An encoder's body rides on the motor's shaft and must be kept from turning, yet be free to follow the shaft as it tilts, shifts endways and runs out by up to 0.05 mm, with no more than 15 N of side load on the encoder's small bearings. The body offers two M3 threads at (±14.5, 0) mm from the axis, on a face of 18.5 mm radius round a bearing opening of 10.8 mm radius; the motor offers two at (0, ±34) mm, on posts 6.4 mm across that face the other way in almost the same plane. The motor's rim, which must not be touched beside the posts, starts at 34 mm radius in that plane, and a wall stands at 38 mm; it is 95 °C there, and 12,000 are needed a year.

Stiff in one direction and soft in the others means a flat spring. I stamp it from 0.3 mm hard 301 strip, which bends easily out of its plane and hardly at all within it.

It is a ring with two tabs reaching inward to the encoder and two outward to the motor, a quarter turn apart, so the body can tilt about both axes. The ring is 66 mm across and stays 1 mm inside the motor's rim.

A plain ring would still resist run-out. Behind each tab I therefore cut a slot 28 mm long, which leaves the tab on a bridge 1 mm wide. Each half of a bridge is 10.5 mm long, so a tab gives 2 × 12EI/L³ = 100 N/mm and a pair 200 N/mm, or 10 N at 0.05 mm. Turning pulls the bridges lengthwise, where they are stiff. The 3.4 mm holes let the part settle before its screws are tightened.

CAD program (FreeCAD, mm):

```python
"""Encoder gimbal. Stiff against turning, soft along the shaft and in tilt; its four bridges give sideways to the shaft's run-out."""

import FreeCAD as App
import Part
from FreeCAD import Vector

M3_CLEAR = 3.4
GIMBAL_T = 0.3
GIMBAL_RING = (46, 66)
GIMBAL_FLATS = (38, 58)  # across the window and across the rim
GIMBAL_BRIDGE = (28, 1)  # length and width of the strip that carries each tab, and of the slot behind it
GIMBAL_INNER_R = 14.5
GIMBAL_OUTER_R = 34
GIMBAL_OUTER = [(0, GIMBAL_OUTER_R), (0, -GIMBAL_OUTER_R)]
GIMBAL_INNER = [(GIMBAL_INNER_R, 0), (-GIMBAL_INNER_R, 0)]
GIMBAL_TAB = 7


def flatted_disc(diameter, across):
    """Disc with four flats."""
    disc = Part.makeCylinder(diameter / 2, GIMBAL_T)
    square = Part.makeBox(across, across, GIMBAL_T, Vector(-across / 2, -across / 2, 0))
    return disc.common(square)


def slot(x, y, length, width, angle=0):
    """Round-ended bar about (x, y); length is between the centres of its ends."""
    h, r = length / 2, width / 2
    outline = Part.Wire([
        Part.LineSegment(Vector(-h, -r, 0), Vector(h, -r, 0)).toShape(),
        Part.Arc(Vector(h, -r, 0), Vector(h + r, 0, 0), Vector(h, r, 0)).toShape(),
        Part.LineSegment(Vector(h, r, 0), Vector(-h, r, 0)).toShape(),
        Part.Arc(Vector(-h, r, 0), Vector(-h - r, 0, 0), Vector(-h, -r, 0)).toShape(),
    ])
    bar = Part.Face(outline).extrude(Vector(0, 0, GIMBAL_T))
    bar.Placement = App.Placement(Vector(x, y, 0), App.Rotation(Vector(0, 0, 1), angle))
    return bar


inner, outer = GIMBAL_FLATS
behind_bridge = 1.5 * GIMBAL_BRIDGE[1]

window = flatted_disc(GIMBAL_RING[0], inner)
for side in (1, -1):
    window = window.cut(slot(side * (GIMBAL_INNER_R + 4), 0, 8, GIMBAL_TAB))

gimbal = flatted_disc(GIMBAL_RING[1], outer)
gimbal = gimbal.fuse(slot(0, 0, 2 * GIMBAL_OUTER_R, GIMBAL_TAB - 0.6, 90))
gimbal = gimbal.cut(window).removeSplitter()

corners = []
for e in gimbal.Edges:
    c = e.CenterOfMass
    reach = 2 * max(abs(c.x), abs(c.y))
    if e.BoundBox.ZLength > GIMBAL_T / 2 and min(abs(reach - across) for across in GIMBAL_FLATS) < 0.01:
        corners.append(e)
gimbal = gimbal.makeFillet(1, corners)

bridge_length = GIMBAL_BRIDGE[0] - GIMBAL_BRIDGE[1]
for side in (1, -1):
    gimbal = gimbal.cut(slot(side * (inner / 2 + behind_bridge), 0, bridge_length, GIMBAL_BRIDGE[1], 90))
    gimbal = gimbal.cut(slot(0, side * (outer / 2 - behind_bridge), bridge_length, GIMBAL_BRIDGE[1]))
for x, y in GIMBAL_INNER + GIMBAL_OUTER:
    gimbal = gimbal.cut(Part.makeCylinder(M3_CLEAR / 2, GIMBAL_T, Vector(x, y, 0)))

result = gimbal
Part.show(result)
```
